A pulse solenoid trips a switch by pulling a 22 mm steel plunger down 11 mm with at least 80 N, and this is the fixed iron that attracts it, 1,000 a year. Measured from the upper face of the yoke's lower leg, which is 6 mm thick with a 12.2 mm hole, the plunger's nose rests at 25 mm and must stop at 14 mm, and its nose can be shaped to suit; the coil former round both has a 22.2 mm bore. A 6 mm push rod hangs from the plunger through this part, and a clip on it, 15.5 mm below the datum at rest, should meet this part's lower end when the plunger is lifted 1.5 mm.

A magnet is weakest at the start of its stroke, when the gap is largest. Flat faces would begin 11 mm apart. I give the pole a hollow cone, 10 mm across at its floor and 20 mm at its rim, 11 mm deep, and the plunger a matching nose. At rest the nose's edge is then only about 4.6 mm from the cone.

The floor is at 14 mm, where the plunger has to stop, so the rim comes to 25 mm. The outside is 22 mm, which fills the former. Below the cone that gives the flux 347 mm², about nine tenths of the plunger's 380 mm², since the push rod's bore takes the rest.

A 12 mm neck goes through the yoke and takes a thin nut below it. It ends 14 mm down, which leaves the clip its 1.5 mm. A 6.5 mm bore clears the push rod by 0.25 mm all round.

It is all round work, so it is turned from free-cutting steel, which is soft enough magnetically for a short pulse, and zinc-plated.

CAD program (build123d, mm):

```python
"""Solenoid pole. Its hollow cone gives the pull at the start of the stroke."""

from build123d import *

PLUNGER_D = 22
POLE_FLOOR = 14
POLE_CONE = 11
POLE_NECK = 14
PUSH_ROD_D = 6


def turned(*profile):
    """A round piece from its (radius, z) outline."""
    with BuildPart() as piece:
        with BuildSketch(Plane.XZ):
            Polygon(*profile, align=None)
        revolve(axis=Axis.Z)
    return piece.part


r, top, bore = PLUNGER_D / 2, POLE_FLOOR + POLE_CONE, PUSH_ROD_D / 2 + 0.25

result = turned((bore, -POLE_NECK), (5, -POLE_NECK), (6, 1 - POLE_NECK), (6, 0), (r, 0), (r, top), (r - 1, top), (5, POLE_FLOOR), (bore, POLE_FLOOR))
```
